Backbone of a medical cart's table, open for wiring from above. Datum: column axis; x toward the handle, y to the rear, z up from the beam's underside.

- Column: M8 on 152 × 94, M12 on the axis.
- Ends: x = −389 and 295. Two robot arms load the first with 325 N and 107 N m.
- Welded in, of 8 mm steel: a bulkhead in each end; over the column a head plate, 176 × 250, and on it two cross ribs, 40 high, from wall to wall at x = ±58.
- Covers, 2 mm thick, close it to 314 wide and up to z = 129. A key panel reaches 10 mm inside the front one.
- M4 at x = −270, −110, 200, y = ±118, top and bottom.
- Cable chain, hollow 42 × 27, at (−114, 50); M4 at y = 50 ± 26.5.
- Grommets 12 mm: floor (33, 0); front wall x = 200, z = 61.
- Stop switch block, 38 × 28, through the rear wall at x = −335, z = 80.
- M4 studs, x/y: −125/−10, −350/−35, 150/−95, 112/0, 258/0, −162/−50, −308/−50, 112/76, 238/76, −207/76, −333/76.

Spilled saline must drain. 100 a year.

The beam must carry a cantilever and stay open on top, so it is a channel bent from one 3 mm steel sheet, with lips turned inward. The lips stiffen the free edges and take the upper M4 fixings.

It is 268 mm wide and 127 mm high. That leaves the covers their 2 mm above and 21 mm at each side, enough for the key panel.

The weakest place is the chain's window beside the column. The moment there is 107 + 325 × 0.3 = 204 N m. With the window cut out, the section gives about 5 MPa. Over the column, the head plate and its ribs lead the moment from the walls to the column's screws; the 3 mm floor alone would bend under it.

The window is 46 × 31 mm, wider than the chain's hollow, so no cable touches its edge. A 50 mm hole passes the switch block, whose diagonal is 47 mm. Six 8 mm drains lie near the floor's sides.

The openings are laser cut in the flat. Fixings are clinched: 5.4 mm holes for nuts and 4 mm for studs, so nothing needs tapping in thin sheet.

CAD program (CadQuery, mm):

```python
"""Table beam."""

import cadquery as cq

BRACKET_X = -461
BRACKET_RIGHT = 72
TABLE_H = 129
TABLE_RIGHT = 297
TABLE_LEFT = BRACKET_X + BRACKET_RIGHT
DRAINS, DRAIN_D = [(x, y) for x in (-360, -140, 260) for y in (-100, 100)], 8  # in the beam's floor
SHROUD_T = 2
BEAM_T = 3
BEAM_HALF = 134
BEAM_LIP = 26
BEAM_RIGHT, BEAM_H = TABLE_RIGHT - SHROUD_T, TABLE_H - SHROUD_T
TOP_SCREWS = [(x, y) for x in (-270, -110, 200) for y in (-118, 118)]  # through the top and the shrouds' upper flanges; those of the lower flanges lie under them
PANEL_X = 200
PANEL_Z = 61
STOP_AT, STOP_WAY = (-335, 80), 50  # x and z of the stop button, on the rear side beside the arms, and its way through the beam
COLUMN_PORTS = (152, 94)
CHAIN_AT = (-114, 50)
CHAIN = (50, 35)
CHAIN_WALL = 4
CLINCH_HOLE = 5.4
STUD_HOLE = 4
LIFT_DRIVER_AT, SWITCH_AT, LIFT_LEAD_AT = (185, 0), (-235, -50), (33, 0)
RELAY_AT, SUPPLY_AT = (175, 76), (-270, 76)
TABLE_UNIT = (130, 80, 36)
SMALL_UNIT = (110, 56, 36)
TABLE_UNITS = {"Lift driver": (LIFT_DRIVER_AT, TABLE_UNIT), "Network switch": (SWITCH_AT, TABLE_UNIT), "Safety relay": (RELAY_AT, SMALL_UNIT), "Laptop supply": (SUPPLY_AT, SMALL_UNIT)}
LEAD_WAY = 12
TABLE_EARTHS = {"base": (-125, -10, 90), "bracket": (-350, -35, 90), "lift driver": (150, -95, 0)}
ON = (True, True, False)


def case_screws(size, at=(0, 0)):
    """The two screws in the ears of a bought case."""
    return [(at[0] + side * (size / 2 + 8), at[1]) for side in (1, -1)]


CHAIN_SCREWS = [(CHAIN_AT[0], CHAIN_AT[1] + side * (CHAIN[1] / 2 + 9)) for side in (-1, 1)]
UNIT_STUDS = [spot for at, size in TABLE_UNITS.values() for spot in case_screws(size[0], at)]
EARTH_STUDS = [(x, y) for x, y, _ in TABLE_EARTHS.values()]

length = BEAM_RIGHT - TABLE_LEFT
middle = (TABLE_LEFT + BEAM_RIGHT) / 2

# the bent sheet, open between its lips
beam = (
    cq.Workplane("XY", origin=(middle, 0, 0))
    .box(length, 2 * BEAM_HALF, BEAM_H, centered=ON)
    .edges("|X").fillet(2 * BEAM_T)
    .faces("<X or >X").shell(-BEAM_T)
    .cut(
        cq.Workplane("XY", origin=(middle, 0, BEAM_H - BEAM_T))
        .box(length, 2 * (BEAM_HALF - BEAM_LIP), BEAM_T, centered=ON)
    )
)

# column head, lift lead and drains
floor = cq.Workplane("XY")
beam = (
    beam.copyWorkplane(floor)
    .rarray(*COLUMN_PORTS, 2, 2).circle(9 / 2).cutBlind(BEAM_T)
    .copyWorkplane(floor).circle(13 / 2).cutBlind(BEAM_T)
    .copyWorkplane(floor).pushPoints([LIFT_LEAD_AT]).circle(LEAD_WAY / 2).cutBlind(BEAM_T)
    .copyWorkplane(floor).pushPoints(DRAINS).circle(DRAIN_D / 2).cutBlind(BEAM_T)
)

# wider than the chain's hollow, so that no cable meets its edge
beam = beam.cut(
    cq.Workplane("XY", origin=(*CHAIN_AT, 0))
    .box(CHAIN[0] - CHAIN_WALL, CHAIN[1] - CHAIN_WALL, BEAM_T, centered=ON)
    .edges("|Z").fillet(4)
)

# for clinch studs, which lie flush with the underside, and for clinch nuts
beam = (
    beam.copyWorkplane(floor)
    .pushPoints(EARTH_STUDS + UNIT_STUDS).circle(STUD_HOLE / 2).cutBlind(BEAM_T)
    .copyWorkplane(floor).pushPoints(CHAIN_SCREWS).circle(CLINCH_HOLE / 2).cutBlind(BEAM_T)
    .copyWorkplane(floor).pushPoints(TOP_SCREWS).circle(CLINCH_HOLE / 2).cutBlind(BEAM_H)
)

# lead way in the front side, stop button in the rear side
beam = (
    beam.copyWorkplane(cq.Workplane("XZ", origin=(PANEL_X, -BEAM_HALF, PANEL_Z)))
    .circle(LEAD_WAY / 2).cutBlind(-BEAM_T)
    .copyWorkplane(cq.Workplane("XZ", origin=(STOP_AT[0], BEAM_HALF, STOP_AT[1])))
    .circle(STOP_WAY / 2).cutBlind(BEAM_T)
)

result = beam
```
